A small roller lifts the upper run of each track on a toy robot. It is carried from one side only, by a beam inside the track's loop, at its outer edge, and your part is the shaft that does it.

Measure from the beam's outer face, inward. The beam is 7.8 mm thick, with a 4.9 mm round hole and a counterbore 6.2 mm across and 0.8 mm deep in each face. A bush occupies 8.0 to 15.8 mm and the roller's hub 16.0 to 23.8 mm. Both have cross holes for the format's axle, 4.75 mm across with 1.8 mm arms, and grip it on two tips, where the hole is 4.70 mm across in the bush and 4.73 mm in the hub. A gear turns from 32 mm on.

The shaft turns in the beam and must not slip inward through it. The track presses the roller with up to 1.3 N when the robot reverses. No lubrication; a child assembles it. 100,000 a year.

Since hub and bush grip the shaft, the shaft itself must turn in the beam. Acetal runs dry on plastic, and as an injection moulding the cross section and head come in one piece.

The section is a cross 4.75 mm over the tips with 1.8 mm arms, so it has 0.15 mm of play in the round hole. It ends 23.8 mm in, flush with the roller's hub. A round head, 5.9 mm across and 0.8 mm thick, lies in the outer counterbore and stops the shaft from going through; the bush holds it the other way.

The load hangs 12.9 mm inside the hole's bearing surface. 1.3 N × 12.9 mm over a section modulus of 6.9 mm³ gives 2.4 MPa. Play matters more: 0.15 mm over a 6.2 mm bearing lets the roller droop about 0.4 mm, which a slack track tolerates. The inner end is chamfered to find the holes.

CAD program (FreeCAD, mm):

```python
"""Roller axle, along x from the head inward. The beam's outer face lies at x = 0.1."""

import FreeCAD as App
import Part
from FreeCAD import Vector

U = 8  # stud and hole pitch
GAP = 0.1  # each face stands this far inside the grid
CBORE_H = 0.8
COLLAR_D = 5.9
AXLE_D, ARM = 4.75, 1.8
TRACK_X = 6 * U
OUTER_X = 8 * U
ALONG_X = Vector(1, 0, 0)


def turned(points):
    """A solid of revolution from (x, radius) points about x."""
    outline = Part.makePolygon([Vector(x, r, 0) for x, r in [*points, points[0]]])
    face = Part.Face(outline)
    # the seam lies between the arms of the cross
    face.rotate(Vector(0, 0, 0), ALONG_X, 45)
    return face.revolve(Vector(0, 0, 0), ALONG_X, 360)


def cross(x0, x1):
    """Two crossed bars along x, longer than the axle is wide."""
    flat = Part.makeBox(x1 - x0, U, ARM, Vector(x0, -U / 2, -ARM / 2))
    upright = Part.makeBox(x1 - x0, ARM, U, Vector(x0, -ARM / 2, -U / 2))
    return flat.fuse(upright).removeSplitter()


def axle(x0, x1):
    """A cross axle along x, chamfered at both ends."""
    r = AXLE_D / 2
    c = 0.6 - GAP
    rod = turned([(x0, 0), (x0, r - c), (x0 + c, r), (x1 - c, r), (x1, r - c), (x1, 0)])
    return rod.common(cross(x0, x1))


length = OUTER_X - TRACK_X + U

piece = axle(GAP, length - GAP)
collar = Part.makeCylinder(COLLAR_D / 2, CBORE_H, Vector(GAP - 0.05, 0, 0), ALONG_X)

result = piece.fuse(collar).removeSplitter()
Part.show(result)
```
